A small rescue boat carries its battery and motor between two upright girders that run along the hull. Design the girder; 400 are needed a year. Stations count from the bow, heights from the keel, in mm.

- It stands on the hull's bottom: height 3 from station 534 aft, rising to about 6.4 at 479.
- It ends at a bulkhead face at 479 and at the transom's inner face at 1274.
- A cross frame 4 thick, at 760 to 764, passes beneath it up to height 14.
- A battery tray 3 thick, underside at 14, has tabs 30 long at 545, 660, 730 and 856.
- Two battery stops 4 thick, fore faces at 510.5 and 875.5, hang in it by ears from 45 to 60.
- Shelves lie on it at height 60. The motor's support bears there at 952, with 0.5 kN.
- In a fall the battery loads each girder with 1.6 kN.
- The motor's cooling hose, 7 thick, crosses the port girder at station 1098, height 36.
- Bilge water must pass. Salt air, sun-warmed hull.

Cross frame, tray, stops and shelves are flat plates, so this girder is one too: 4 mm ASA, laser-cut with all its slots and glued in place. No fixture has to find the positions, because the slots do.

The four tray slots are 30.4 x 3.6 mm, which leaves room for glue. Under 1.6 kN the tabs bear on 4 x 30 x 4 = 480 mm², or 3.3 MPa. The slots for the stops are open at the top, so these drop in after the tray. The slot for the cross frame is open at the bottom.

Six slots of 70 x 22 mm lighten the web near mid-height, where bending stress is least. They leave 12 mm above and at least 8 mm over the tray's slots. None lies between stations 855 and 975, so the web stands whole under the motor's support at 952. The slot at 1110 also lets the cooling hose through. Three half-round notches, 6 mm high, let bilge water through along the bottom.

CAD program (CadQuery, mm):

```python
"""Stringer, drawn lying on its side: x is the station from the bow, y the height from the keel, z the thickness."""

import math
import cadquery as cq

SKIN = 3  # wall of hull and deck


def row_at(rows, share):
    """The row at a share of the way through a table, on curves that pass through its rows and never overshoot them."""
    steps = [math.hypot(b[0] - a[0], max(abs(v - u) for u, v in zip(a[1:], b[1:]))) for a, b in zip(rows, rows[1:])]
    rates = [[(v - u) / h for u, v in zip(a, b)] for a, b, h in zip(rows, rows[1:], steps)]
    slopes = [rates[0], *([2 * p * q / (p + q) if p * q > 0 else 0 for p, q in zip(a, b)] for a, b in zip(rates, rates[1:])), rates[-1]]
    s, k = share * sum(steps), 0
    while k < len(steps) - 1 and s > steps[k]:
        s, k = s - steps[k], k + 1
    t, h = s / steps[k], steps[k]
    return [(1 + 2 * t) * (1 - t) ** 2 * a + t * (1 - t) ** 2 * h * p + t * t * (3 - 2 * t) * b + t * t * (t - 1) * h * q for a, b, p, q in zip(rows[k], rows[k + 1], slopes[k], slopes[k + 1])]


HULL_ROWS = ((22, 5, 3, 135, 132), (32, 16, 9, 126, 116), (50, 33, 19, 114, 98), (82, 56, 34, 101, 75), (140, 84, 56, 85, 46), (220, 109, 81, 72, 24), (310, 130, 105, 60, 11), (390, 145, 123, 53, 5),
             (470, 158, 137, 47, -15), (560, 168, 149, 44, -19), (700, 176, 159, 42, -20), (850, 178, 162, 42, -20), (1050, 178, 162, 42, -20), (1290, 178, 162, 42, -20))
TRANSOM_Y = 1280


def station(rows, y):
    """The share of the way through a table at which it reaches the station y."""
    low, high = 0, 1
    for _ in range(24):
        middle = (low + high) / 2
        low, high = (middle, high) if row_at(rows, middle)[0] < y else (low, middle)
    return low


FRAME = 4
GLUE = 0.1
TRANSOM = 2 * SKIN  # with its doubler
STRINGER_X, SHELF_Z, TRAY_Z = 45, 60, 14
FORE_BULKHEAD_Y, AFT_BULKHEAD_Y = 475, 760
BATTERY_Y = 695
BATTERY_L = 360
STOP_YS = [BATTERY_Y - BATTERY_L / 2 - 0.5 - FRAME, BATTERY_Y + BATTERY_L / 2 + 0.5]
EAR_Z, LIMBER_YS = 45, (695, 1030, 1244)
TAB_L, TRAY_TABS = 30, (545, 660, 730, 856)
LIGHTENING_YS = (565, 695, 820, 1010, 1110, 1210)  # the stringers stay whole under the motor's bridge


def hull_floor(x, y):
    """The height of the hull's bottom inside, x from the keel and beside its flat pad, with room for glue."""
    _, _, chine, chine_z, keel_z = row_at(HULL_ROWS, station(HULL_ROWS, y))
    return keel_z + (chine_z - keel_z) * x / chine + GLUE


start, end = FORE_BULKHEAD_Y + FRAME, TRANSOM_Y - TRANSOM
stringer = (
    cq.Workplane("XY")
    .polyline([(start, hull_floor(STRINGER_X + FRAME, start)), (start + 55, SKIN), (end, SKIN), (end, SHELF_Z), (start, SHELF_Z)])
    .close()
    .extrude(FRAME)
    .pushPoints([(AFT_BULKHEAD_Y + FRAME / 2, TRAY_Z / 2)])
    .rect(FRAME + 4 * GLUE, TRAY_Z)
    .cutBlind(FRAME)
    .pushPoints([(y + FRAME / 2, EAR_Z + SHELF_Z / 2) for y in STOP_YS])
    .rect(FRAME + 2 * GLUE, SHELF_Z)
    .cutBlind(FRAME)
    .pushPoints([(y, TRAY_Z + (SKIN + 0.6) / 2) for y in TRAY_TABS])
    .rect(TAB_L + 4 * GLUE, SKIN + 0.6)
    .cutBlind(FRAME)
    .pushPoints([(y, SKIN) for y in LIMBER_YS])
    .circle(6)  # limber holes
    .cutBlind(FRAME)
    .pushPoints([(y, 37) for y in LIGHTENING_YS])
    .slot2D(70, 22)
    .cutBlind(FRAME)
)

result = stringer
```
